The satellite receiver of the spraying helicopter needs a seat on top of the tail boom. It contains a compass, so keep magnetic material away from it as far as you can.

The boom is an aluminium tube, 30 mm outside with a 1 mm wall. A drive shaft spins inside, so it must not be drilled or crushed. The receiver is a disc 54 mm across that weighs 35 g. It stands on a threaded M6 stem 8 mm long; its rim is 3 mm above its seat and its top 16 mm above. It has to sit level.

Rotor blades pass overhead: keep the receiver's top less than 60 mm above the boom's axis. The crew must be able to slide the seat along the boom and turn it upright before fixing it. There is vibration, spray and sun. 300 a year.

Since the boom cannot be drilled, the seat clamps round it. I mill a slit ring from 6061, which does not disturb the compass. Only the clamp screw is steel. I take it in A4 stainless, which is barely magnetic and stands the spray, and the compass is calibrated with it in place. The ring is 14 mm long and 2.95 mm thick round a 30.1 mm bore, enough for a 35 g receiver, and it spreads the squeeze over the thin tube.

The 1.5 mm slit lies at the side, between two ears. One M3 screw, 22.5 mm from the axis, draws them together. It enters from above through a clearance hole and threads into the lower ear. A bore of the boom's own 30 mm would leave no play to slide on, so I make it 0.1 mm wider. Loosened, the clip then slides and turns freely, and the screw takes up the play by closing the slit 0.3 mm.

On top, a post 14 mm wide rises to 30 mm above the axis. That puts the receiver's top at 46 mm, and lifts its wide rim clear of the clamp screw's head. The M6 thread is 11 mm deep for the 8 mm stem and ends 4 mm above the boom.

CAD program (build123d, mm):

```python
"""Antenna clip."""

import math
from build123d import *

CLEAR = {3: 3.4, 4: 4.5, 5: 5.5, 6: 6.6}  # clearance holes, ISO 273
LEAD_IN = 0.4  # chamfer at the mouth of a fitted bore
SLIT = 1.5  # width of a clamp's slit
BOOM_D = 30
BOOM_PLAY = 0.1  # lets the loosened clip slide and turn on the boom
CLIP_R = 18
CLIP_PINCH = 22.5
GPS_PAD = 30
X = Vector(1, 0, 0)
Z = Vector(0, 0, 1)
UP = (Align.CENTER, Align.CENTER, Align.MIN)


def along(spot, way, across=None):
    """The place at spot whose z points along way."""
    return Plane(spot, x_dir=across, z_dir=way).location


def holes(d, depth, way, *spots):
    """Holes that enter at the spots and run along way."""
    with Locations(*[along(spot, way) for spot in spots]):
        Cylinder(d / 2, depth, align=UP, mode=Mode.SUBTRACT)


def cut_box(x0, x1, y0, y1, z0, z1):
    with Locations(((x0 + x1) / 2, (y0 + y1) / 2, (z0 + z1) / 2)):
        Box(x1 - x0, y1 - y0, z1 - z0, mode=Mode.SUBTRACT)


def bore(d, depth, way, spot):
    """A fitted hole with a lead-in."""
    holes(d, depth, way, spot)
    with Locations(along(spot, way)):
        Cone(d / 2 + LEAD_IN, d / 2, LEAD_IN, align=UP, mode=Mode.SUBTRACT)


def boom_clip(thickness, pad, width):
    """A slit ring on the boom, which runs along x, with a pad that reaches z = pad."""
    with BuildPart() as clip:
        with BuildSketch(Plane.YZ) as face:
            Circle(CLIP_R)
            Rectangle(CLIP_PINCH + 4, 12, align=(Align.MIN, Align.CENTER))
            with Locations((0, pad / 2)):
                Rectangle(width, abs(pad))
            fillet([v for v in face.vertices() if abs(math.hypot(v.X, v.Y) - CLIP_R) < 1e-4 and abs(v.Y) > 1], 3.2)
        extrude(amount=thickness / 2, both=True)
        bore(BOOM_D + BOOM_PLAY, thickness, -X, (thickness / 2, 0, 0))
        cut_box(-thickness, thickness, 0, CLIP_PINCH + 5, -SLIT / 2, SLIT / 2)
        holes(CLEAR[3], 6, Z, (0, CLIP_PINCH, 0))
        holes(3, 6, -Z, (0, CLIP_PINCH, 0))
    return clip.part


with BuildPart() as clip:
    add(boom_clip(14, GPS_PAD, 14))
    holes(6, 11, -Z, (0, 0, GPS_PAD))

result = clip.part
```
